Under a robot's wrist the forearm ends in a flat face, and its belly stops there with a hard step. Please design a fairing that rounds it off; 150 a year.

Use the forearm's end face as zero, positive forward, and the wrist's turning axis as centre. A fixed flange, 128 across and 12 thick, sits on the axis. Below it the forearm's rounded outline reaches 101 down; it is 130 wide, with lower corners of 52 mm radius. Two M4 tapped holes lie 80 below the axis, 14 either side of the middle. The wrist and its conduit turn in front, so keep within 35 mm of the face.

It carries nothing, but it will be bumped, catch some spatter and be painted to match the arm. There's no money for a mould.

The shape is a crescent with a domed front, awkward to machine and too few a year for a mould. Printed in PA12 it needs no tooling, survives bumps and takes paint.

The outside is a dome 108 across, centred 46 below the axis, so it reaches 100 down and at the bottom ends just inside the forearm's outline. The forearm's flanks are wider than the dome, and a flat ledge of up to 12 mm stays bare there. It stands 32 mm forward and rounds off with a 30 mm radius.

The top is hollowed to 132 across, which leaves 2 mm round the fixed flange. Left alone, the two curves would run out in feather edges, so I trim the tips 46 mm below the axis, which leaves them 6.7 mm thick at the face. The curves meet 38.7 mm below the axis, so a trim at 40 mm would leave only 1.2 mm, running out to nothing 10 mm forward. At 46 mm dome and hollow still meet 21 mm forward, though at 39° instead of 16°, so I round the hollow's front edge by 1 mm.

Both screws go in from the front through 8.5 mm counterbores. Ten millimetres of solid nylon stay under their heads, and the heads lie below the surface.

The part in build123d (millimetres):

```python
"""Chin cover. It rounds off the belly in front of the forearm's end, under the wrist.

The wrist's turning axis is z, pointing forward, with y up. The forearm's end face lies at z = 18, not at zero."""

from build123d import *

PITCHES = {3: 0.5, 4: 0.7, 5: 0.8, 6: 1, 8: 1.25, 10: 1.5, 12: 1.75, 16: 2}
CLEAR = {3: 3.4, 4: 4.5, 5: 5.5, 6: 6.6, 8: 9, 10: 11}
LOW = (Align.CENTER, Align.CENTER, Align.MIN)
HERE = Location()
CUT = Mode.SUBTRACT


def lifted(spots, z):
    return [s * Pos(0, 0, z) for s in spots]


def outline(corners, plane=Plane.XY):
    """A face from its corners; a third number rounds that corner."""
    face = Face(Wire.make_polygon([c[:2] for c in corners]))
    for c in corners:
        if len(c) > 2:
            face = face.fillet_2d(c[2], [face.vertices().sort_by_distance(c[:2])[0]])
    return plane * (face if face.normal_at().Z > 0 else -face)


def rod(d, z0, z1, at=HERE, mode=Mode.ADD):
    with Locations(at * Pos(0, 0, z0)):
        Cylinder(d / 2, z1 - z0, align=LOW, mode=mode)


def block(x, y, z, at=HERE, mode=Mode.ADD):
    with Locations(at * Pos(sum(x) / 2, sum(y) / 2, sum(z) / 2)):
        Box(abs(x[1] - x[0]), abs(y[1] - y[0]), abs(z[1] - z[0]), mode=mode)


def drill(table):
    """Cuts a table of (kind, size, depth, places): "drill", "sink" (flat bottom), "ream", "tap" (blind) or "thread" (through)."""
    holes = []
    for kind, d, depth, spots in table:
        steps = [(d / 2, 0.01), (d / 2, -depth)]
        if kind == "tap":
            steps += [((d - PITCHES[d]) / 2, -depth), ((d - PITCHES[d]) / 2, -depth - 3 * PITCHES[d])]
        if kind == "ream":
            steps += [(d / 2 - 0.03, -depth), (d / 2 - 0.03, -depth - 1)]
        hole = Solid.revolve(Face(Wire.make_polygon([(r, 0, z) for r, z in [(0, 0.01), *steps, (0, steps[-1][1])]])), 360, Axis.Z)
        holes += [s * hole for s in spots]
    if holes:
        add(holes, mode=CUT)


ROLL_SEAT = 18
CHIN_BOLTS = [Pos(x, -80, ROLL_SEAT) for x in (-14, 14)]

with BuildPart() as chin:
    revolve(Pos(0, -46, ROLL_SEAT) * outline([(0, 0), (54, 0), (54, 32, 30), (0, 32)], Plane.XZ), Axis((0, -46, 0), (0, 0, 1)))
    rod(2 * 66, 0, 100, mode=CUT)
    block((-60, 60), (-46, 60), (0, 100), mode=CUT)  # trims the tips where they are still 6.7 thick
    fillet(chin.faces().sort_by_distance((0, -66, 34))[0].edges().filter_by_position(Axis.Z, 35, 55), 1)  # the hollow's front edge
    drill([("drill", CLEAR[4], 60, lifted(CHIN_BOLTS, 60)), ("sink", 8.5, 50, lifted(CHIN_BOLTS, 60))])

result = chin.part
```
